On a robot's roller deck, a plate rises at each lane mouth to stop containers. It slides on thin guide rods that must not take the blow. This part takes it instead and passes it to the frame.

Datum: the top face and centreline of a 40 mm square frame rail.
- The plate's outer face is upright, 208 mm wide, and lies 4.5 mm outboard of the centreline. It moves 30 mm up and down and must slide freely.
- A fixed cover lies 73 mm above the rail; its lip hangs 17.5 mm outboard of the centreline.
- A container strikes the plate above the cover with 1 kN. By leverage about 1.9 kN arrives near this part's top.
- 400 a year, for a life of daily knocks.

The blow should reach the rail by the shortest way, so this is a plain upright plate welded on the rail's top. It is laser-cut from 8 mm S235.

It stands 1.5 mm behind the stop plate. That keeps the plate free to slide, and the guide rods bend only by that much before the backer takes over. The height of 72.5 mm puts the support as close under the blow as the cover allows.

At the root, 1.9 kN x 72.5 mm = 138 Nm. With a width of 180 mm and a thickness of 8 mm the stress is 72 MPa, well below yield for a load that repeats daily. The moment falls toward the top, so the sides taper to 140 mm, with rounded corners.

The model, in FreeCAD:

```python
"""Stop backer. Stands on a rail, close behind a stop plate. y is the height above the floor."""

import FreeCAD as App
import Part
from FreeCAD import Vector

SHEET = 2
PLATE = 8
TUBE = 40
LANE_EDGE = 850
HIGH_SCREW_Z = 755
RAIL_TOP = HIGH_SCREW_Z + TUBE / 2
BACKER_W = 180
BACKER_TOP = LANE_EDGE - SHEET - 0.5

x = BACKER_W / 2
corners = [
    Vector(-x, RAIL_TOP, 0),
    Vector(x, RAIL_TOP, 0),
    Vector(x - 20, BACKER_TOP, 0),
    Vector(20 - x, BACKER_TOP, 0),
]
part = Part.Face(Part.makePolygon(corners + corners[:1])).extrude(Vector(0, 0, PLATE))

top_corners = [e for e in part.Edges
               if e.BoundBox.ZLength > PLATE / 2 and e.CenterOfMass.y > BACKER_TOP - 1]
result = part.makeFillet(6, top_corners)
Part.show(result)
```
